The deck of a syringe pump has an opening 39.1 mm long and 32.6 wide, with 2.3 mm corners, through which the pusher passes during assembly. This part closes it afterwards, flush with the deck, and leaves a way for the pusher's neck, which is 7 mm wide. Lengths are from the opening's left edge. The neck enters there on the centre line and reaches 27.3. A frame block lies under the opening from 31.3 to the right end, 2 mm below the deck's surface, with two M2 threads at 35.8, 12.5 either side of centre. A moving carriage passes 3 mm below the deck's surface. Someone may lean on it with 20 N. Spills and ethanol are normal. Make 300 a year.

The block sits 2 mm below the deck's surface, so 2 mm sheet comes out flush with no folds. I cut it by laser from 304 stainless, which needs no coating against ethanol. The outline is 38.5 x 32 mm with 2 mm corners and leaves 0.3 mm all round.

A notch 8.5 wide and 28 long clears the neck by 0.75 mm on each side and 1 mm at its end. That leaves two tongues 11.75 wide, which stand 31 mm out from the block with nothing beneath them. With 20 N on the tip of one, it sinks 20 x 31³ / (3 x 193,000 x 7.8) = 0.13 mm, well short of the 1 mm down to the carriage. The stress is about 80 MPa. Two 2.4 mm holes take the M2 screws.

CAD program (build123d, mm):

```python
"""Slot plate. Its x starts at the plate's left edge, 0.3 mm right of the opening's; PLATE_X, AXIS_Y and PLATE_SCREWS_AT are places in the whole pump."""

from build123d import *

AXIS_Y = 80  # the plane of syringe, slot and lead screw
SLOT_W = 8.5
PLATE_X, PLATE_L, PLATE_W, PLATE_T, PLATE_R, NOTCH_L = 188, 38.5, 32, 2, 2, 28
PLATE_SCREWS_AT = [(223.5, AXIS_Y + y) for y in (-12.5, 12.5)]
CLEAR = {2: 2.4, 3: 3.4, 8: 8.2}  # clearance holes

with BuildPart() as plate:
    with BuildSketch():
        RectangleRounded(PLATE_L, PLATE_W, PLATE_R, align=(Align.MIN, Align.CENTER))
        RectangleRounded(2 * NOTCH_L, SLOT_W, 2, mode=Mode.SUBTRACT)
        with Locations(*[(x - PLATE_X, y - AXIS_Y) for x, y in PLATE_SCREWS_AT]):
            Circle(CLEAR[2] / 2, mode=Mode.SUBTRACT)
    extrude(amount=PLATE_T)

result = plate.part
```
